Front half of a toy robot's turning torso. Datum: z up the waist shaft, x across, y rearward from the joint with the back half.

- Shaft: 12 mm, thrust ring below z 13.5; square (12 mm over corners, on x and y) at z 21.8-28; top z 57.
- Arm stubs along x at z 62: 15 mm journals at x ±46 to ±48, 19.6 mm flanges at x ±44.3 to ±46; O-rings at x ±33, squeezed to 15.1 mm.
- Saddle screws, 2.2 mm: (±9.8, 24.9), (±33, 62 ±11.6). Back screws: (±38.6, 77.5), (±30.4, 18.7).
- Head: chin above z 68.7; 8 mm square post on the axis.
- Chest plate: 17.2 mm wide, z 30.4-54.3, slides along y. Its catch rests at y -23.4; hook 3.4 mm wide, to y -25.2.
- Belt: radius 33.6 about y -5.5, z 14.2-26.2. 3 mm trim pegs: (±12, 18.5), (±29.7, 58 and 67). Ridge pegs: x ±30.1, z 84.4-88.
- Loads: 0.11 N m at the waist, 0.25 N m per arm.
- 60,000 yearly.

Shaft and arms have to be held before the back half goes on, or the assembler would juggle three loose units. So this half has open seats facing rearward: a V for the shaft's square, and a half-round rib, 2.6 mm thick, for each O-ring. The saddles screw down over them on bosses that end at y 0.

The square takes the turning torque. A rib at z 55 also holds the shaft's top, about 30 mm higher, so a blow on a fist can't rock the torso on its saddle.

It is an ABS moulding with 1.8 mm walls, parted at y 0, and the faceted armour is drafted from there. Most ribs are 1.3 mm at their tips, and the shell's inside corners are rounded by 0.9 mm. Notches for shaft, stubs, post and hook open at the parting, so they need no slides.

Two rails guide the head's post up to the deck. Two more ribs stop the catch, and the chest window leaves 0.3 mm round the plate.

CAD program (build123d, mm):

```python
"""Torso front. It carries the waist shaft and both arms under their saddles, so that the back goes on with nothing loose."""

import math
from functools import cache
from build123d import *

WALL = 1.8  # outer shells
RIB = 1.3  # at its top
DRAFT = 1
CORE_DRAFT = 0.6  # ribs, bosses and bores
SHUT_DRAFT = 3  # the edges of notches, along which cavity and core shut on each other
CORNER_R, ROOT_R = 0.9, 0.6  # inside corners of the shells, and of ribs, pockets and inner mouldings
FRONT, REAR = -1, 1  # the side of the parting, along y
SIDES = (1, -1)  # the robot's left and right, along x
PILOT = {2.2: 1.8, 2.6: 2.1}  # tapping screw: its hole
SPIGOT = 1  # a screw boss enters its mate so far
JOURNAL_D = 12
SHAFT_TOP = 57
SHAFT_SQUARE, SHAFT_CLAMP_X = (21.8, 28), 9.8
TORSO_Z, DECK_FRONT, DECK_REAR = 13.5, 67.3, 76.8
BELT_R = 33.6
BELT_Y = -5.5
BELT_Z = (14.2, 26.2)
BELT_X = 27
BELT_PEG = (12, 18.5)
SHOULDER_Z = 62
SOCKET_X = 48
SOCKET, RIVET_AT = [(37, 22), (40, 21), (SOCKET_X, 13.4)], (43, 16.2)  # x, radius
SOCKET_BACK = 39.4
TORSO_SCREWS = [(38.6, 77.5), (30.4, 18.7)]
CHEST = [(20.4, -26.7, DECK_FRONT), (20.4, -31, 60), (20.4, -32.4, 48), (20.4, -30.5, 27.6), (20.4, 18, DECK_FRONT), (20.4, 18, 27.6)]
NAPE = [(26, -7, DECK_REAR - 0.2), (26, -13, 67), (26, -13, 50), (26, 17.5, DECK_REAR - 0.4), (26, 17.5, 50)]
MOUND = [(13, -30, 60.4), (18.2, -30, 53.4), (19.6, -30, 41), (17, -32, 27), (7.2, -39.8, 56.8), (11.7, -40.6, 51.8), (11.6, -40.6, 42.6), (6.4, -40.6, 27)]
TRUNK = [(31, -20, 18), (36, -20, 58), (31, 13, 18), (36, 13, 58)]
HIPS = [(27.5, -26.4, 14), (32.4, -24.4, 14), (27.5, -26.4, 28), (32.4, -24.4, 28), (34.4, -4, 14), (34.4, -4, 28), (27.5, 17.4, 14), (34, 15, 14), (27.5, 17.4, 28), (34, 15, 28)]
RUMP = [(6.7, 29.5, 37.2), (6.7, 28, 27.6), (14, 19, 41.6), (17, 19, 27.6)]
PAULDRON = [(20.1, -24, 48), (20.1, -24, 73.5), (20.1, -14.5, 84.6), (20.1, -4, 86.8), (38, -24, 48), (38, -24, 73.5), (38, -14.5, 84.6), (38, -4, 86.8), (40, -22, 48), (40, -22, 72.5), (40, -13.5, 82.8), (40, -4, 85),
            (20.1, 6, 86.7), (20.1, 16, 82), (20.1, 16, 48), (38, 6, 86.7), (38, 15, 81), (39.6, 14, 48), (39.6, 14, 74)]
PECTORAL = [(19.6, -32, 52.4), (22.6, -36.2, 50.4), (35.7, -36.8, 50.4), (39.6, -33.5, 52.3), (41, -22, 52.5), (22.6, -36, 40), (35, -36.4, 40), (39, -32.6, 40), (22.4, -32.2, 28.4), (33.1, -32.2, 28.4), (37, -28.5, 28.4), (19.8, -28.5, 27.4), (36.4, -23, 27.2),
            (36.4, 14, 27.4), (39.4, 14, 52), (19.8, 14, 52), (19.8, 14, 27.4)]
PILLAR = [(20, 26.4, 57), (35.8, 26.4, 57), (23.2, 29.8, 52.8), (34.6, 29.8, 52.8), (23, 28.4, 38.4), (35, 28.4, 38.4), (22.8, 23.8, 31), (35, 23.8, 31), (20, 19, 28), (35.8, 19, 28)]
FIN = [(20.1, 26.5, 50), (35.6, 26.5, 50), (20.1, 26.5, 83.3), (35.6, 26.5, 83.3)]
DOME_Z = 56
DOME = [(0, 0), (18.2, 0), (18, 18), (15.3, 26), (11, 31), (0, 31)]
RIDGE_X = 30.1
VENT_AT, TRIM_PEGS = (29.7, -24, 53), (5, 14)  # the seam of 0.5 under the vent takes the stub of its gate
BACK_VENT_AT = (28.3, 26.5, 57.2)
PLATE = [(5, 54.3), (8.6, 50.6), (8.6, 42.8), (3.8, 30.4)]
CATCH_Y = (-23.4, -21)
CATCH_Z = 42
HOOK_Y = -25.2
DECK_SLOT_W = 7  # at the parting, under the head; it narrows toward the hook
POST_W = 8
STOP_Z = 55
POST_RAILS = (3, 5.6)
STUB_JOURNAL_R = 7.5
ROOT_RING_D = 12
RING_CORD = 2
RING_SQUEEZE = 0.45
RING_X, ROOT_SEAT, ROOT_CLAMP_W, ROOT_SCREW = 33, 2.6, 5.4, 11.6  # a saddle squeezes the root ring on to a rib of the front shell


def tan(degrees):
    return math.tan(math.radians(degrees))


def polar(radius, degrees, centre=(0, 0)):
    return centre[0] + radius * math.cos(math.radians(degrees)), centre[1] + radius * math.sin(math.radians(degrees))


def bearing(a, b):
    return math.degrees(math.atan2(b[1] - a[1], b[0] - a[0]))


def rect(u0, u1, v0, v1):
    return [(u0, v0), (u1, v0), (u1, v1), (u0, v1)]


def flip(points, side=-1):
    return [(side * p[0], *p[1:]) for p in points]


def both(half):
    return half + flip(half[::-1])


def inset(outline, by):
    """The outline with every edge moved inward."""
    ring = list(zip(outline, outline[1:] + outline[:1]))
    way = math.copysign(1, sum(a[0] * b[1] - b[0] * a[1] for a, b in ring))
    normals = [polar(way, bearing(a, b) + 90) for a, b in ring]
    return [tuple(p[k] + by * (m[k] + n[k]) / (1 + m[0] * n[0] + m[1] * n[1]) for k in (0, 1)) for p, m, n in zip(outline, normals[-1:] + normals, normals)]


def dome(r, base, top):
    """Rim, a point between, and pole of a spherical cap."""
    high = top - base
    ball = (r**2 + high**2) / (2 * high)
    return [(r, base), (r / 2, top - ball + math.copysign(math.sqrt(ball**2 - r**2 / 4), high)), (0, top)]


def spot(axis, point, along):
    """A point of a sketch square to the axis; its two numbers are the other coordinates, in the order x, y, z."""
    k = "XYZ".index(axis)
    return Vector(*point[:k], along, *point[k:])


def tiers(axis, outline, levels):
    """An extrusion whose sides step, lean or are chamfered: each level is (place along the axis, inset)."""
    rings = [[spot(axis, p, along) for p in inset(outline, by)] for along, by in levels]
    sides = [(a[k - 1], a[k], b[k], b[k - 1]) for a, b in zip(rings, rings[1:]) for k in range(len(outline))]
    return Solid(Shell([Face(Wire.make_polygon(corners)) for corners in (rings[0], rings[-1], *sides)])).fix()


def prism(axis, outline, root, tip, draft=DRAFT):
    """A drafted extrusion: the outline holds at the root, and narrows toward the tip."""
    return tiers(axis, outline, [(root, 0), (tip, abs(tip - root) * tan(draft))])


def rod(axis, centre, root, tip, d, draft=CORE_DRAFT):
    """A round boss or hole, d across at the root, which narrows toward the tip."""
    plane, length = Plane(spot(axis, centre, root), z_dir=spot(axis, (0, 0), tip - root)), abs(tip - root)
    return Solid.make_cone(d / 2, d / 2 - length * tan(draft), length, plane) if draft else Solid.make_cylinder(d / 2, length, plane)


def turned(axis, profile, centre=(0, 0), arcs=()):
    """A profile of (radius, place along the axis), revolved; the points numbered in arcs are the middles of arcs."""
    with BuildPart() as body:
        with BuildSketch(Plane.XZ):
            with BuildLine():
                for k, (point, following) in enumerate(zip(profile, profile[1:] + profile[:1])):
                    if k in arcs:
                        ThreePointArc(profile[k - 1], point, following)
                    elif k + 1 not in arcs:
                        Line(point, following)
            make_face()
        revolve(axis=Axis.Z)
    return Plane(spot(axis, centre, 0), x_dir=(1, 0, 0) if axis != "X" else (0, 1, 0), z_dir=spot(axis, (0, 0), 1)).location * body.solid()


def facets(corners, wall=0, open_to=None):
    """A faceted block through its corners. With wall: the room inside it, which stays open toward that direction."""
    with BuildPart() as block:
        ConvexPolyhedron(corners)
    solid = block.solid()
    for face in solid.faces() if wall else ():
        if not open_to or face.normal_at().dot(Vector(open_to)) < 0.9999:
            solid = solid.split(Plane(face).offset(-wall), keep=Keep.BOTTOM)
    return solid


def armour(corners, side, wall=0, parting=0):
    """A faceted block of a shell, carried down with draft to the parting, which lies square to y."""
    feet = [(x + u * abs(y - parting) * tan(CORE_DRAFT), parting, z + v * abs(y - parting) * tan(CORE_DRAFT)) for x, y, z in corners for u in SIDES for v in SIDES]
    return facets([c for c in corners if (c[1] - parting) * side > 0] + feet, wall, (0, -side, 0))


def cove_section(point, faces, radius):
    """The round between two faces of a room, at a point of their edge. It is sunk a little into both walls."""
    a, b = (face.normal_at(point) for face in faces)
    out, slant = (a + b).normalized(), math.cos(math.radians(a.get_angle(b) / 2))
    corner = point + out * 0.02 / slant
    first, middle, last = (corner - out * radius / slant + way * radius for way in (a, out, b))
    return Wire([Edge.make_three_point_arc(first, middle, last), Edge.make_line(last, corner), Edge.make_line(corner, first)])


def cove(edge, meeting, radius):
    """The round along an edge. It runs on into a wall that it meets, and stops short of a rib's free end."""
    faces, ends = meeting[edge], []
    if edge.is_closed:
        return Solid.revolve(Face(cove_section(edge @ 0.5, faces, radius)), 360, Axis(edge.arc_center, edge.normal()))
    for end, way in ((edge @ 0, -(edge % 0)), (edge @ 1, edge % 1)):
        branches = [other for face in faces for other in face.edges() if min((other @ t - end).length for t in (0, 1)) < 0.01]
        walled = all(face.normal_at(end).dot(way) > -0.005 for other in branches for face in meeting[other] if face not in faces)
        ends.append(way * (ROOT_R if walled else -0.1))
    if edge.geom_type == GeomType.LINE:
        return Solid.extrude(Face(cove_section(edge @ 0.5, faces, radius)).translate(edge @ 0 + ends[0] - edge @ 0.5), edge @ 1 + ends[1] - edge @ 0 - ends[0])
    steps = max(4, round(edge.length / 4))
    first, *between, last = (cove_section(edge @ (k / steps), faces, radius) for k in range(steps + 1))
    return Solid.make_loft([first.translate(ends[0]), *between, last.translate(ends[1])])


def is_corner(edge, faces, radius):
    """Whether two faces of a room meet in a sharp inside corner, and are wide enough for its round."""
    a, b = (face.normal_at(edge @ 0.5) for face in faces)
    if edge.length < 5 or not 55 < a.get_angle(b) < 140:
        return False
    feet = [edge @ 0.5 + (n * a.dot(b) - m).normalized() * radius * tan(a.get_angle(b) / 2) for n, m in ((a, b), (b, a))]
    return all(face.distance_to(foot) < 0.2 for face, foot in zip(faces, feet))


def faces_by_edge(room):
    meeting = {}
    for face in room.faces():
        for edge in face.edges():
            meeting.setdefault(edge, []).append(face)
    return meeting


def inside_corners(room, radius, mouth):
    """The sharp edges of a room, but for those in the plane at which it is open."""
    return [edge for edge, faces in faces_by_edge(room).items() if len(faces) == 2 and abs(mouth.to_local_coords(edge @ 0.5).Z) > 0.01 and is_corner(edge, faces, radius)]


def coved(room, radius, mouth=Plane.XZ):
    """A room whose inside corners run out into steps and facets, with a round along each."""
    meeting = faces_by_edge(room)
    return room.cut(*(cove(edge, meeting, radius) for edge in inside_corners(room, radius, mouth)))


def cut(*solids):
    add(list(solids), mode=Mode.SUBTRACT)


def screw_post(at, d, meet, root):
    """The boss in a front shell that a screw cuts its thread in."""
    return rod("Y", at, meet + SPIGOT, root, 2 * d + 0.2, -CORE_DRAFT)


def screw_spigot(at, d, meet):
    """The end of that boss, where it stands out of the parting."""
    return rod("Y", at, meet + SPIGOT, meet - 0.5, 2 * d + 0.1, 0)


def screw_pilot(at, d, meet, deep=7.4, draft=0):
    return rod("Y", at, meet + SPIGOT, meet + SPIGOT - deep, PILOT[d] + deep * tan(draft), draft)


def screw_web(at, side, toward):
    """Ties a boss into the corner beside it."""
    (x, z), (u, v) = at, toward
    return prism("Y", rect(x - u * RIB / 2, x + u * 8, z - v * RIB / 2, z + v * 8), 0, 45 * side, -CORE_DRAFT)


def diamond(r):
    return [(r, 0), (0, r), (-r, 0), (0, -r)]


def socket(s):
    """The corners of the eight-sided cone that a shoulder comes out of."""
    return [(s * x, *polar(r, 22.5 + 45 * k, (0, SHOULDER_Z))) for x, r in SOCKET for k in range(8)]


@cache
def torso_body(side, wall=0):
    """The armour of one half of the torso; with wall, the room inside."""
    middle = [CHEST, NAPE, TRUNK, MOUND if side == FRONT else RUMP]
    paired = [PAULDRON, PECTORAL] + ([PILLAR, FIN] if side == REAR else [])
    drum = turned("Z", [(max(r, 0), z) for r, z in inset([(-5, 5), (BELT_R, 5), (BELT_R, BELT_Z[1] + 0.2), (BELT_R - 10, 33), (-5, 33)], wall)], (0, BELT_Y))
    recess = prism("Y", inset(rect(-BELT_X - 0.1, BELT_X + 0.1, 5, BELT_Z[1] + 0.1), -wall), BELT_Y + 12 * side, 42 * side, -CORE_DRAFT) - drum
    with BuildPart() as body:
        add([armour(both(corners), side, wall) for corners in middle + [HIPS]] + [armour(flip(corners, s), side, wall) for corners in paired for s in SIDES])
        add(drum & prism("Y", inset(rect(-BELT_X - 1, BELT_X + 1, TORSO_Z + 0.2, 40), wall), 0, 42 * side, CORE_DRAFT))
        cut(recess & prism("Z", rect(-40, 40, -50, 50), 0, BELT_Z[1] + 0.1, 0))
        if side == REAR:
            add(turned("Y", [(r and r - wall, y - wall * (y > 20)) for r, y in DOME], (0, DOME_Z), arcs=(3,)))
        add([armour(socket(s), side, wall) & prism("Y", flip(rect(SOCKET_BACK + wall, 60, 30, 95), s), 0, 30 * side, CORE_DRAFT) if wall else armour(socket(s), side) for s in SIDES])
    return body.part


def post_way(side):
    """The square hole for the head's post, which it guides at its corners."""
    return prism("Y", rect(-POST_W / 2 - 0.35, POST_W / 2 + 0.35, SHAFT_TOP, DECK_REAR + 2), 0, side * (POST_W / 2 + 0.2), SHUT_DRAFT)


@cache
def torso_notches(side):
    """Openings at the parting: for waist shaft, shoulders, head post, the ridges' pegs and the catch's hook."""
    notches = [rod("Z", (0, 0), TORSO_Z - 1, TORSO_Z + 4, JOURNAL_D + 0.1, 0), post_way(side)]
    notches += [rod("X", (0, SHOULDER_Z), s * (RING_X + 2), s * (SOCKET_X + 1), 2 * STUB_JOURNAL_R + 0.25, 0) for s in SIDES]
    notches += [prism("Y", flip(rect(RIDGE_X - 2.2, RIDGE_X + 2.2, 83, 88.5), s), 0, 2.6 * side, SHUT_DRAFT) for s in SIDES]
    return notches + [prism("Y", rect(-DECK_SLOT_W / 2, DECK_SLOT_W / 2, STOP_Z - 2, DECK_REAR + 2), 0, HOOK_Y, SHUT_DRAFT)] * (side == FRONT)


def torso_rib(side, x0, x1, z0, z1):
    return prism("Y", rect(x0, x1, z0, z1), 0, 42 * side, -0.5)


def shaft_seat():
    return prism("Z", diamond(JOURNAL_D / 2 + 0.02), SHAFT_SQUARE[0] - 1, SHAFT_SQUARE[1] + 1, 0)


def root_seat(x, beyond=0.2):
    """The bore that squeezes a root ring."""
    return rod("X", (0, SHOULDER_Z), x - ROOT_CLAMP_W / 2 - beyond, x + ROOT_CLAMP_W / 2 + beyond, ROOT_RING_D + 2 * (RING_CORD - RING_SQUEEZE), 0)


def torso_shell(side, outside, ribs, bosses):
    """What both halves of the torso have: the shell, with the rib that holds the top of the waist shaft and the rails that guide the head's post."""
    rivets = [polar(RIVET_AT[1], 90 - 90 * side + turn, (0, SHOULDER_Z)) for turn in (-45, 0, 45)]
    with BuildPart() as room:
        add([torso_body(side, WALL), prism("Y", rect(-30, 30, 16.4, 26.8), 0, BELT_Y + 16 * side, CORE_DRAFT), prism("Y", rect(-6.5, 6.5, 36, 44), 0, 19.5 * side, CORE_DRAFT)])
        cut(torso_rib(side, -15, 15, STOP_Z, STOP_Z + RIB), *(torso_rib(side, *(s * x for x in POST_RAILS), STOP_Z + 0.6, DECK_REAR) for s in SIDES), *ribs)
        add(coved(room.part, CORNER_R), mode=Mode.REPLACE)
        cut(*bosses, *(screw_web((s * TORSO_SCREWS[1][0], TORSO_SCREWS[1][1]), side, (s, -1)) for s in SIDES))
    with BuildPart() as shell:
        add([torso_body(side), *outside])
        add([turned("Y", [(0, y - 5 * side), (2.1, y - 5 * side), *dome(2, y, y + 1.8 * side)], (s * RIVET_AT[0], z), arcs=(3,)) for y, z in rivets for s in SIDES])
        cut(room.part)
        cut(*torso_notches(side), rod("Z", (0, 0), STOP_Z - 1, SHAFT_TOP + 0.5, JOURNAL_D + 0.1, 0))
    return shell.part


def peg_holes(side):
    """Where the pegs of belt and vents go into the shell."""
    x, y, z = VENT_AT if side == FRONT else BACK_VENT_AT
    return [rod("Y", (s * x, z + up), y + side, y - 3 * side, 3.1, 0) for s in SIDES for up in TRIM_PEGS] + [rod("Y", (s * BELT_PEG[0], BELT_PEG[1]), BELT_Y + 26 * side, BELT_Y + 35 * side, 3.1, 0) for s in SIDES]


def chest_window():
    return prism("Y", inset(both(PLATE), -0.3), -36, -43, -CORE_DRAFT)


SHAFT_SCREWS = [(s * SHAFT_CLAMP_X, sum(SHAFT_SQUARE) / 2) for s in SIDES]
ROOT_SCREWS = [(s * RING_X, SHOULDER_Z + up * ROOT_SCREW) for s in SIDES for up in SIDES]

screws, (low, high) = [(s * x, z) for x, z in TORSO_SCREWS for s in SIDES], SHAFT_SQUARE
stops = [prism("Y", flip(rect(12.4, 12.4 + RIB, CATCH_Z + 3, STOP_Z + 0.6), s), CATCH_Y[0], -42, -CORE_DRAFT) for s in SIDES]  # the catch rests against them
seats = [torso_rib(FRONT, -16, 16, z, z + RIB) for z in (low + 0.15, high - RIB - 0.15)]
seats += [torso_rib(FRONT, x - RIB / 2, x + RIB / 2, TORSO_Z + 1.5, z) for x, z in SHAFT_SCREWS]  # tie the shaft's ribs to the floor
seats += [torso_rib(FRONT, s * RING_X - ROOT_SEAT / 2, s * RING_X + ROOT_SEAT / 2, SHOULDER_Z - ROOT_SCREW, SHOULDER_Z + ROOT_SCREW) for s in SIDES]
with BuildPart() as shell:
    add(torso_shell(FRONT, [], stops + seats, [screw_post(at, 2.2, 0, -30) for at in screws] + [screw_post(at, 2.2, -SPIGOT, -42) for at in SHAFT_SCREWS + ROOT_SCREWS]))
    add([screw_spigot(at, 2.2, 0) for at in screws])
    cut(chest_window(), shaft_seat(), *(root_seat(s * RING_X) for s in SIDES), *peg_holes(FRONT))
    cut(*(screw_pilot(at, 2.2, 0) for at in screws), *(screw_pilot(at, 2.2, -SPIGOT, draft=CORE_DRAFT) for at in SHAFT_SCREWS + ROOT_SCREWS))

result = shell.part
```
